We need the part that closes the front of a servo motor's bearing chamber and holds its shaft seal, size 20 x 32 x 5. Take the motor's mounting face as zero, rearward positive.

The aluminium housing offers a flat seat at 0.5, inside a pilot ring of 63 bore that ends at -3; nothing may stand out past that end, screw heads included. Three M3 holes lie on a 54 circle, the first at 90 degrees. The bearing's bore is 42.012. Its mouth is widened to 46, from 0.5 to 1.65, for a 42 x 1.5 O-ring. The bearing's outer ring begins at 4.5, and a wave washer, 34 x 41, must be held at 1.3 high, where it pushes with 80 N.

Coolant reaches the front, and the housing runs at about 90 C. 50,000 a year.

The seal has to sit true to the shaft, so the carrier centres itself in the bearing's own bore with a 41.96 spigot. A380 grows with the housing, which keeps that fit when hot. It is die-cast close to shape, then turned on both sides and drilled.

The spigot ends at 3.2, which leaves the washer its 1.3. Behind the flange the O-ring is pressed from 1.5 to 1.15. The seal's seat is 32 across and stops at a shoulder of 29 bore, so the seal goes in to a fixed depth, from -2.8 to 2.2, and the spigot's rear face carries the washer.

The flange is 62 across and only 1.8 thick. With low button heads of 1.65 on it, the screws end at -2.95, just inside the pilot ring. A collar, 38 across at its front, leaves 3 mm of wall round the seal.

The model, in CadQuery:

```python
"""Seal carrier."""

import cadquery as cq

CLEAR = {2.5: 2.9, 3: 3.4, 4: 4.5, 6: 6.6}
LEAD_IN = 0.3
PARTING_STOCK = 0.8  # on the face that carries the gate
CAST_R = 0.8
PILOT_H = 3
RECESS_Z = 0.5
CARRIER_PCD = 54
CARRIER_ANGLE = 90
FRONT_BEARING = (20, 42, 12)
SEAL, SEAL_Z = (20, 32, 5), -2.8
CARRIER_D, CARRIER_T, CARRIER_HUB_D, CARRIER_END_Z, CARRIER_LIP_D = 62, 1.8, 38, 3.2, 29

CARRIER_FRONT_Z = RECESS_Z - CARRIER_T
CARRIER_SPIGOT_R = FRONT_BEARING[1] / 2 - 0.02
CARRIER_BORE = [(SEAL[1] / 2 + LEAD_IN, -PILOT_H), (SEAL[1] / 2, -PILOT_H + 0.8), (SEAL[1] / 2, SEAL_Z + SEAL[2]),
                (CARRIER_LIP_D / 2, SEAL_Z + SEAL[2]), (CARRIER_LIP_D / 2, CARRIER_END_Z)]

# The rim keeps its casting draft, which runs on to the parting face before machining
hub = CARRIER_HUB_D / 2
rim = CARRIER_D / 2 - 0.2 * PARTING_STOCK / (CARRIER_T + PARTING_STOCK)
CARRIER_OUTSIDE = [(CARRIER_SPIGOT_R - LEAD_IN, CARRIER_END_Z), (CARRIER_SPIGOT_R, CARRIER_END_Z - LEAD_IN),
                   (CARRIER_SPIGOT_R, RECESS_Z), (rim, RECESS_Z), (CARRIER_D / 2 - 0.2, CARRIER_FRONT_Z),
                   (hub + 1, CARRIER_FRONT_Z), (hub, -PILOT_H)]

carrier = (
    cq.Workplane("XZ")
    .polyline(CARRIER_BORE + CARRIER_OUTSIDE)
    .close()
    .revolve(360, (0, 0, 0), (0, 1, 0))
)

# Cast fillet between hub and flange
carrier = (
    carrier.edges("%CIRCLE")
    .filter(lambda e: abs(e.radius() - (hub + 1)) < 1e-3)
    .fillet(CAST_R)
)

# Screw holes
carrier = (
    carrier.faces(">Z")
    .workplane(origin=(0, 0, 0))
    .polarArray(CARRIER_PCD / 2, CARRIER_ANGLE, 360, 3)
    .hole(CLEAR[3])
)

result = carrier
```
